- Job: carries a fret-pressing tool in the ram of a small arbor press and passes the press force down to the tool's clevis.
- Ram: blind bore of 3/8 in (9.525 mm), up to 20 mm deep. Its floor pushes on the shank's top, and a set screw only stops the tool dropping out.
- Clevis, measured from its top face: the flat is 10 by 9 mm, with rounded shoulders beyond the 9 mm. In its centre is an M5 x 0.8 hole, tapped through, 7.7 mm deep. A moving link works just below the hole, so nothing may stick out there.
- The clevis must never touch the ram.
- Load: 1,000 N straight down, with no yielding at 1,500 N.
- Dry workshop; no rust, no plating.
- 2,000 a year.

The force has to go from the ram to the clevis without loading the thread, so the shank ends in a shoulder with an M5 stud below it.

- **Material and process:** free-cutting brass C360, turned. The head is finished on the bar and parted off, then the other end is turned in a second chucking.
- **Head:** 9.5 mm in diameter and 10 mm long, chamfered 0.5 mm to enter the bore.
- **Length:** 24 mm above the clevis, so the top meets the floor of a 20 mm bore with 4 mm to spare.
- **Neck:** 7.5 mm, which seats wholly on the 9 mm flat. A 9.5 mm neck would overhang the rounded shoulders. A 7 mm radius blends it into the head.
- **Shoulder:** the ring between 7.5 and 5 mm is 24.5 mm², so 1,500 N gives 61 MPa.
- **Stud:** 7.5 mm long, which ends 0.2 mm inside the hole, clear of the moving link. A 1.6 mm relief under the shoulder lets it seat fully.

The model, in OpenSCAD:

```openscad
// Shank.

$fn = 96;

HEAD_D = 9.5;         // 9.5 h8, for a 3/8 in ram bore
HEAD_L = 10;
HEAD_CHAMFER = 0.5;
NECK_D = 7.5;
SHANK_L = 24;
BLEND_R = 7;
STUD_D = 5;
STUD_L = 7.5;
RELIEF_D = 3.8;
RELIEF_L = 1.6;
STUD_CHAMFER = 0.6;
BLEND_L = sqrt(pow(BLEND_R, 2) - pow(BLEND_R - (HEAD_D - NECK_D) / 2, 2));

BLEND_ANGLE = asin(BLEND_L / BLEND_R);
BLEND_STEPS = 16;

// Arc that leaves the neck tangentially and flares out to the head
blend = [
    for (i = [0 : BLEND_STEPS])
        let (a = BLEND_ANGLE * i / BLEND_STEPS)
        [NECK_D / 2 + BLEND_R * (1 - cos(a)),
         SHANK_L - HEAD_L - BLEND_L + BLEND_R * sin(a)]
];

module shank() {
    rotate_extrude()
        polygon(concat(
            [
                [0, -STUD_L],
                [STUD_D / 2 - STUD_CHAMFER, -STUD_L],
                [STUD_D / 2, -STUD_L + STUD_CHAMFER],
                [STUD_D / 2, -RELIEF_L],
                [RELIEF_D / 2, -RELIEF_L],
                [RELIEF_D / 2, 0],
                [NECK_D / 2, 0]
            ],
            blend,
            [
                [HEAD_D / 2, SHANK_L - HEAD_CHAMFER],
                [HEAD_D / 2 - HEAD_CHAMFER, SHANK_L],
                [0, SHANK_L]
            ]
        ));
}

shank();
```
